The belly of a small aircraft's body opens under a screwed hatch. Halfway along the opening's left edge, the hatch needs something firm to be screwed to.

Requirements, with x from the middle, y aft from the firewall and z from the floor, in mm:
- the body's skin is 2 thick and ends at z = 222; the hatch carries on the same surface below it
- the outer surface is at x = 103 at z = 222 and x = 100.3 at z = 212, and curves lengthwise too
- an M4 screw enters square to the surface at y = 190, z = 212, and is undone at every service
- air suction on the hatch puts about 11 N on this screw
- keep inboard of the skin but outboard of x = 80, where the fuel tank is lifted through
- petrol may splash it
- 120 needed a year

The load is small; the fit to a doubly curved skin is what matters. Powder-printed PA12 takes that curve without a tool and withstands petrol.

The block is 40 mm long and runs from z = 206 to 238. Its upper 16 mm is glued behind the body's skin, while the lower part stands out into the opening and backs the hatch. Its outer face follows the skin's inside with 0.1 mm for glue. The inner face is flat at x = 85, clear of the tank's way.

Repeated opening would wear a thread in nylon, so the screw goes into a heat-set M4 insert. Its 5 mm hole stands square to the surface and ends 13 mm below it, with room for the screw's tip. About 2 mm of nylon remains behind it, so the hole stays closed on the inside.

The model, in build123d:

```python
"""Left side sill."""

import functools
import math
from build123d import *

X = Vector(1, 0, 0)
Z = Vector(0, 0, 1)
ADD, CUT, KEEP = Mode.ADD, Mode.SUBTRACT, Mode.INTERSECT
SIDES = (1, -1)  # left, right
BOND = 0.1  # glue line under the skins
SHELL = 2
FULLNESS = (2.3, 2.6)  # of the pod's section, above and below its widest line
POD = [  # station, half width, top, bottom
    (-25, 48, 326, 213), (0, 65, 343, 198), (30, 78, 356, 185), (100, 95, 371, 165), (220, 109, 384, 148),
    (370, 118, 392, 140), (520, 119, 395, 140), (670, 111, 393, 153), (820, 91, 387, 197), (970, 64, 377, 256),
    (1100, 47, 369, 286), (1220, 40, 366, 295), (1320, 38, 365, 299), (1430, 35, 364, 303)]
BELLY_SCREW_Y = (49, 333)
BELLY_SCREW_PITCH = (40, 104)
SIDE_SCREW = (190, 212)


def block(x, y, z, mode=ADD):
    """A box between limits."""
    with Locations((sum(x) / 2, sum(y) / 2, sum(z) / 2)):
        Box(abs(x[1] - x[0]), abs(y[1] - y[0]), abs(z[1] - z[0]), mode=mode)


def barrel(start, way, d, length, mode=ADD):
    """A cylinder, or a hole, from a point."""
    with Locations(Plane(start, z_dir=way).location):
        Cylinder(d / 2, length, align=(Align.CENTER, Align.CENTER, Align.MIN), mode=mode)


def both(size):
    return -size / 2, size / 2


def faired(rows, at):
    """The values at a station, on curves through the rows that never overshoot them."""
    rates = [[(v - u) / (b[0] - a[0]) for u, v in zip(a[1:], b[1:])] for a, b in zip(rows, rows[1:])]
    slopes = [rates[0], *([2 * p * q / (p + q) if p * q > 0 else 0 for p, q in zip(a, b)] for a, b in zip(rates, rates[1:])), rates[-1]]
    k = min(max(sum(row[0] <= at for row in rows) - 1, 0), len(rows) - 2)
    step = rows[k + 1][0] - rows[k][0]
    t = (at - rows[k][0]) / step
    return [(1 + 2 * t) * (1 - t) ** 2 * a + t * (1 - t) ** 2 * step * p + t * t * (3 - 2 * t) * b + t * t * (t - 1) * step * q
            for a, b, p, q in zip(rows[k][1:], rows[k + 1][1:], slopes[k], slopes[k + 1])]


def spline(points, closed=False):
    return Edge.make_spline([Vector(p) for p in points], periodic=closed, parameters=list(range(len(points) + closed)))


def body_row(rows, y, inset=0):
    """Half width, top and bottom at a station, so far under the surface."""
    here, before, after = (faired(rows, y + step) for step in (0, -1, 1))
    return [v - way * inset * math.hypot(1, (b - a) / 2) for v, a, b, way in zip(here, before, after, (1, 1, -1))]


def oval(half, top, bottom, mid=None, fullness=FULLNESS, count=32):
    """Points (x, z) round a section of the fuselage."""
    mid, points = mid or (top + bottom) / 2, []
    for k in range(count):
        c, s = -math.cos(k * math.tau / count), -math.sin(k * math.tau / count)
        n = fullness[s < 0]
        r = (abs(c) ** n + abs(s) ** n) ** (-1 / n)
        points.append((half * r * c, mid + (top - mid if s > 0 else mid - bottom) * r * s))
    return points


@functools.cache
def pod(inset=0):
    """Pod and boom, or the room inside them."""
    return Solid.make_loft([Wire([spline([(x, y, z) for x, z in oval(*body_row(POD, y, inset))], True)]) for y in range(-25, 1426, 25)])


def insert_hole(mouth, way, d, length):
    """For a heat-set insert, with room for the screw's tip."""
    barrel(mouth, way, d + 1, length + 2, CUT)


@functools.cache
def belly_screws():
    """Where each stands on the hatch, and the way out of the skin there: two in front, two behind, left and right."""
    probes = [*[Axis((x, y, 0), Z) for y, pitch in zip(BELLY_SCREW_Y, BELLY_SCREW_PITCH) for x in both(pitch)], *[Axis((side * 200, *SIDE_SCREW), -X * side) for side in SIDES]]
    return [pod().find_intersection_points(probe)[0] for probe in probes]


def sill(x, y, z, screws):
    """Glued inside the shell; the hatch is screwed to what stands out of the opening."""
    with BuildPart() as part:
        block(x, y, z)
        add(pod(SHELL + BOND), mode=KEEP)
        for at, out in screws:
            insert_hole(at - out, -out, 4, 10)
    return part.part


@functools.cache
def make_left_side_sill():
    y, z = SIDE_SCREW
    return sill((85, 200), (y - 20, y + 20), (z - 6, z + 26), belly_screws()[4:5])


result = make_left_side_sill()
```
